An outdoor rotary switch must be lockable in its off position with a small padlock through its knob. The knob needs a fixed partner on the wall for the shackle.

Datum: the switch's axis on the wall's outer face; y up, x toward the front, z outward.
- Threaded bush: 16 diameter. A locating peg, 3 diameter, at y 13 stands 2 proud. A cover plate and a round nut go on top.
- Knob: disc of 36 diameter from z 7 upward. When off, its tail points down, 10.5 thick, with a 5 mm hole along x at y −21.5, z 8. The tail swings away toward −x.
- Someone may force the locked knob with 2 N m.
- Rain.
- 20,000 a year.

Clamping the eye under the switch's own nut saves fasteners and extra holes in a sealed wall. Its foot is a ring of 35 diameter round the bush, cut flat on the eye's side. A second hole fits over the peg, so the eye can't turn with the knob. At 2 thick, the foot lies flush with the peg's top and the cover plate sits flat.

One fold brings the eye up at x 15. There it clears the disc by almost 2 mm and stands on the side from which the tail swings away. The 5 mm hole lines up with the knob's. But from the tail's far side to the eye's outer face, a shackle must run straight for 5.25 + 16 = 21 mm. An ordinary small padlock with a 4 mm shackle has only about 14 inside and can't close here. So the eye is meant for a small padlock with a long shackle, under 5 mm thick and at least 35 inside, on a body at most 15 thick: the holes lie only 8 from the wall, and a common safety padlock, 20 thick, would need 10. Its spare length doesn't free the knob, as the shackle jams in the two holes after a few degrees. The padlock's body goes behind the knob: in front, only 29 lie between the cover plate and the projecting edge of the case's front cover, too little for a body and its key. The program notes the padlock's sizes, and the writer of the switch's instructions is asked to call for it and to show it this way round.

Forcing the knob with 2 N m puts 2,000 / 21.5 = 93 N on the shackle, about 7 above the foot's middle. On a 15 × 2 section that is 65 MPa, well within 304 stainless, which also needs no coating. A shackle that jams in the holes loads the eye edgewise instead, with 2,000 / 15 = 133 N and only 12 MPa. It is pierced, blanked and folded; the padlock hole is drilled afterwards, and tumbling takes off the edges.

The part in build123d (millimetres):

```python
"""Lock eye."""

from build123d import *

GLAND_PLAY = 0.3
ISOLATOR_BUSH = 16
ISOLATOR_PEG = (0, 13)
PEG_D = 3
PADLOCK_AT, PADLOCK_D, LOCK_EYE_X, LOCK_EYE_T = (-21.5, 8), 5, 15, 2  # padlock: shackle under 5 thick and at least 35 inside, body at most 15 thick
EYE_W = 15
EYE_FOOT, EYE_RING = (-5, 10.5), 35  # from and to; under the knob plate
DOWN = (Align.CENTER, Align.CENTER, Align.MAX)


def drill(points, d, top, depth):
    with Locations(*[(x, y, top) for x, y in points]):
        Cylinder(d / 2, depth, align=DOWN, mode=Mode.SUBTRACT)


def folded(line, t):
    """Section of a sheet t thick with square bends of inside radius t, from the corners of its middle line."""
    line = [Vector(p) for p in line]
    ways = [(b - a).normalized() for a, b in zip(line, line[1:])]
    lefts = [Vector(-w.Y, w.X) * t / 2 for w in ways]
    shifts = [lefts[0], *(a + b for a, b in zip(lefts, lefts[1:])), lefts[-1]]
    with BuildSketch() as section:
        Polygon(*[p - s for p, s in zip(line, shifts)], *[p + s for p, s in zip(line, shifts)][::-1], align=None)
        for corner, shift, a, b in zip(line[1:], shifts[1:], ways, ways[1:]):
            inward = shift * a.cross(b).Z
            fillet(section.vertices().sort_by_distance(corner + inward)[0], t)
            fillet(section.vertices().sort_by_distance(corner - inward)[0], 2 * t)
    return section.sketch


def bush_holes(top):
    """For the isolator's bush and its peg."""
    drill([(0, 0)], ISOLATOR_BUSH + GLAND_PLAY, top, top)
    drill([ISOLATOR_PEG], PEG_D + 0.2, top, top)


def lock_eye_stamping():
    """Its foot is a ring on the isolator's bush, keyed by the peg and clamped by the nut."""
    m, y, (left, right) = LOCK_EYE_T / 2, PADLOCK_AT[0], EYE_FOOT
    with BuildPart() as eye:
        line = [(right, m), (LOCK_EYE_X, m), (LOCK_EYE_X, PADLOCK_AT[1] + PADLOCK_D)]
        extrude(Plane.XZ.offset(-y) * folded(line, LOCK_EYE_T), amount=EYE_W / 2, both=True)
        fillet(eye.edges().filter_by(Axis.X).group_by(Axis.Z)[-1], 2)
        with BuildSketch() as foot:
            Circle(EYE_RING / 2)
            split(bisect_by=Plane.YZ.offset(right), keep=Keep.BOTTOM)
            with Locations((left, y)):
                Rectangle(LOCK_EYE_X - 3 * m - left, EYE_W, align=(Align.MIN, Align.CENTER))
            fillet(foot.vertices().sort_by(Axis.X)[:-2], m)
        extrude(amount=LOCK_EYE_T)
        bush_holes(LOCK_EYE_T)
    return eye.part


with BuildPart() as eye:
    add(lock_eye_stamping())
    with Locations(Plane.YZ.offset(LOCK_EYE_X) * Pos(*PADLOCK_AT)):
        Cylinder(PADLOCK_D / 2, 2 * LOCK_EYE_T, mode=Mode.SUBTRACT)

result = eye.part
```
